Under each foot of a pet toy sits a pad that stops it sliding on hard floors while a paw presses it. Measured from the floor, the hollow foot's lower rim and a ring of 24 mm bore with a 1 mm wall stand at 1.5 mm; inside that ring, on the same centre, a 5.4 mm boss for a 2.6 mm tapping screw ends at 4 mm, and a 12 mm ring with a 1 mm wall ends at 5.8 mm. The pad may spread to 40 mm across below the rim, carries up to 75 N, must not be pulled off by teeth or claws, and is needed 200,000 times a year.

Grip on smooth floors calls for a soft rubber, and silicone stands up to saliva and washing. Adhesive would give way to a chewing dog, so the pad is clamped.

A brim 36 mm across and 1.5 mm thick fills the gap under the foot. In its middle a cup rises inside the 24 mm ring and ends in a 2 mm web at heights 4 to 6, with a 5.4 mm hole for the boss. A 12 mm washer tightens against the boss's end, while the ring above squeezes the web by 0.2 mm. Overtightening therefore can't crush it.

The recess below the web is 12.8 mm across. With a 0.8 mm washer and a 2.1 mm screw head in it, steel sits 1.1 mm off the floor before a paw presses. The foot is hollow, so 75 N enters the brim almost wholly through the 24 mm ring's 1 mm wall: about 79 mm², at 0.95 MPa. Silicone of 50 Shore A, with a modulus near 2.5 MPa, sinks there by less than 0.6 mm, which leaves the steel 0.5 mm clear. The piece is round and moulds without undercuts.

The part in CadQuery (millimetres):

```python
"""Foot pad. A screw and a wide washer, sunk in its middle, clamp its web to the feet."""

import cadquery as cq

WALL = 2.0  # of the cup
PLAY = 0.2
SCREW_BOSS = 5.4
FEET_Z = 1.5
PAD_D = 36
PAD_WEB_Z = (4, 6)
PAD_WASHER = (3.2, 12, 0.8)  # penny washer M3

recess, hole, (low, high) = PAD_WASHER[1] / 2 + 2 * PLAY, SCREW_BOSS / 2, PAD_WEB_Z

result = (
    cq.Workplane("XZ")
    .polyline(
        [
            (recess, 0),
            (PAD_D / 2, 0),
            (PAD_D / 2, FEET_Z),
            (recess + WALL, FEET_Z),
            (recess + WALL - PLAY, high),
            (hole, high),
            (hole, low),
            (recess - PLAY, low),
        ]
    )
    .close()
    .revolve(360, (0, 0, 0), (0, 1, 0))
)
```
